Design the top and sides of a benchtop pump's case. Heights are from the bench, depths from the case's front face.

The chassis' side flanges are 147.6 mm apart outside. Each has M4 threads at (depth, height) 10, 48; 31.8, 166.4; 106, 20; 208, 48 and 208, 168. The front stands upright to 124 high, then leans back 26° to its top edge at 197.5. The rear face is at depth 218, with the same top height. Both panels have rounded upper corners of about 10 mm radius. Foam tape, 2 mm thick, lies on their top edges and should be squeezed to about 1.3. The floor's underside is at 10.

A carrying handle is held by M5 screws on the centre line at depths 77 and 153. It pulls up with 200 N, spread by a plate inside. Drips must not enter from above. We build 2,000 a year.

The cover is one piece of 1.2 mm 304 sheet, laser-cut and folded twice, which needs no press tool at this volume. The steel can be wiped with ethanol.

The inside is 147.6 mm wide, to sit on the flanges. The roof's underside is at 198.8, which leaves the tape its 1.3 mm. The bends have an inside radius of 10.8 mm, so the tape follows the panels' round corners instead of bridging a gap.

The sides run 2 mm past the front and rear faces and 2 mm below the floor. The roof starts at depth 34.5, about 1.4 mm ahead of the sloping panel's top edge, so drips fall outside the seam.

Five 5 mm holes a side clear the M4 screws, and two of 5.5 mm in the roof clear the handle's.

The model, in CadQuery:

```python
"""Cover."""

from math import cos, radians, sin, tan
import cadquery as cq

WIDTH, TOP, FLOOR_Z, KNEE_Z, REAR_Y, SLOPE = 150, 200, 10, 124, 218, 26
COVER_T, COVER_R, OVERHANG = 1.2, 12, 2
HALF = WIDTH / 2 - COVER_T  # over the chassis' flanges
NUT_IN = 10
LOW_SCREW_Z, HIGH_SCREW_Z, FLOOR_SCREW_Y, SLOPE_SCREW = 48, 168, 106, 52
HANDLE_Y = (77, 153)
SIDE_NUTS = [(FLOOR_SCREW_Y, FLOOR_Z + NUT_IN),
             (NUT_IN, LOW_SCREW_Z),
             (SLOPE_SCREW * sin(radians(SLOPE)) + NUT_IN * cos(radians(SLOPE)),
              KNEE_Z + SLOPE_SCREW * cos(radians(SLOPE)) - NUT_IN * sin(radians(SLOPE))),
             (REAR_Y - NUT_IN, LOW_SCREW_Z),
             (REAR_Y - NUT_IN, HIGH_SCREW_Z)]
COVER_SIDE = [(-OVERHANG, FLOOR_Z - OVERHANG), (REAR_Y + OVERHANG, FLOOR_Z - OVERHANG), (REAR_Y + OVERHANG, TOP),
              ((TOP - COVER_R - KNEE_Z) * tan(radians(SLOPE)) - OVERHANG, TOP - COVER_R), (-OVERHANG, KNEE_Z)]
BROW_Y = COVER_SIDE[3][0] + (COVER_R - COVER_T) * tan(radians(SLOPE))  # where the top's front edge lies


def arch(width, top, radius):
    """A block along the cover's depth, rounded at its upper corners."""
    return (
        cq.Workplane("XZ", origin=(0, -OVERHANG, 0))
        .center(0, top / 2)
        .rect(width, top)
        .extrude(-REAR_Y - 2 * OVERHANG)
        .edges("|Y and >Z")
        .fillet(radius)
    )


side = (
    cq.Workplane("YZ")
    .polyline([*COVER_SIDE[:3], (BROW_Y, TOP), (BROW_Y, TOP - COVER_T), *COVER_SIDE[3:]])
    .close()
    .pushPoints(SIDE_NUTS)
    .circle(2.5)
    .extrude(WIDTH, both=True)
)

cover = (
    arch(WIDTH, TOP, COVER_R)
    .cut(arch(2 * HALF, TOP - COVER_T, COVER_R - COVER_T))
    .intersect(side)
    .faces(">Z")
    .workplane(origin=(0, 0, TOP))
    .pushPoints([(0, y) for y in HANDLE_Y])
    .hole(2 * 2.75)
)

result = cover
```
